Please design the connector that joins two bellows end to end on the back of a finger and lets air through to the next one. Two hundred thousand are needed a year.

Datum is the middle of the joint, on its axis. From each side a soft PVC neck, 8 mm outside, 7 inside and 3.5 long, reaches in to 1.5 mm from the datum. The necks are bonded, hold air from -0.8 to 1.5 bar and are pulled by up to 16 N. A rigid frame with eyes of 8.2 mm is slid over the connector once the first neck is on. The second neck is then pushed on, while a fork 1 mm thick or less reaches in from the side and keeps the connector from moving. Adhesive is wicked in last.

The order of assembly shapes this piece. It has to pass an 8.2 mm eye, stop both necks, and give a fork something to hold, all in the 3 mm between the necks. Two beads 8 mm in diameter and 1 mm wide do the first two jobs. The 1 mm groove between them, 6.4 mm in diameter, does the third.

Each side has a spigot of 6.9 mm, 3.5 mm long. That leaves a 0.05 mm glue line inside the 7 mm neck and 76 mm2 of bond, so 16 N makes about 0.2 MPa. A 1 mm cone down to 5.8 mm leads each neck on, which makes the piece 12 mm long.

The bore is 4.2 mm at the middle and slightly wider at the ends, so a core pin can draw from each side. It leaves a 1.1 mm wall under the groove. I mould it in ABS, which the adhesive joins to PVC, with the parting along the axis.

The model, in CadQuery:

```python
"""Link nipple."""

import cadquery as cq

MIDDLE_L = 10                             # length of the holder, the rigid frame that is slid over the connector
BELLOWS_WALL = 0.5
NECK_D, NECK_L, BOND_LINE = 8, 3.5, 0.05  # a plain neck, bonded over its whole length: 76 mm2 for 16 N at 1.5 bar
SPIGOT_D = NECK_D - 2 * (BELLOWS_WALL + BOND_LINE)
TIP_D, CONE_L = 5.8, 1                    # a spigot backs the neck in the eye, and its lead-in stands out of the holder
NIPPLE_BORE, BEAD, GROOVE, GROOVE_D = 4.2, 1, 1, 6.4             # a nipple's beads are as wide as the neck; a fork holds it by the groove between


def turned(outline):
    """A round piece about y from its half section (radius, y)."""
    return cq.Workplane("XY").polyline(outline).close().revolve(360, (0, 0, 0), (0, 1, 0))


def spigot(root, way=1):
    """The outside of the end on which a bellows' neck is bonded, from the shoulder that stops it."""
    return [(SPIGOT_D / 2, root), (SPIGOT_D / 2, root + way * NECK_L), (TIP_D / 2, root + way * (NECK_L + CONE_L))]


def spigot_root(holder_length):
    return holder_length / 2 - NECK_L


def beaded(start, end):
    """The shank between the two necks. It passes the holder's eyes, and its ends stop the necks."""
    outline = [(NECK_D / 2, start)]
    for n in reversed(range(int((end - start - BEAD) / (BEAD + GROOVE)))):
        y = end - (n + 1) * (BEAD + GROOVE)
        outline += [(NECK_D / 2, y), (GROOVE_D / 2, y), (GROOVE_D / 2, y + GROOVE), (NECK_D / 2, y + GROOVE)]
    return outline + [(NECK_D / 2, end)]


root, end, r = spigot_root(MIDDLE_L), MIDDLE_L / 2 + CONE_L, NIPPLE_BORE / 2

result = turned([(r, 0), (r + 0.1, -end), *spigot(-root, -1)[::-1], *beaded(-root, root), *spigot(root), (r + 0.1, end)])
```
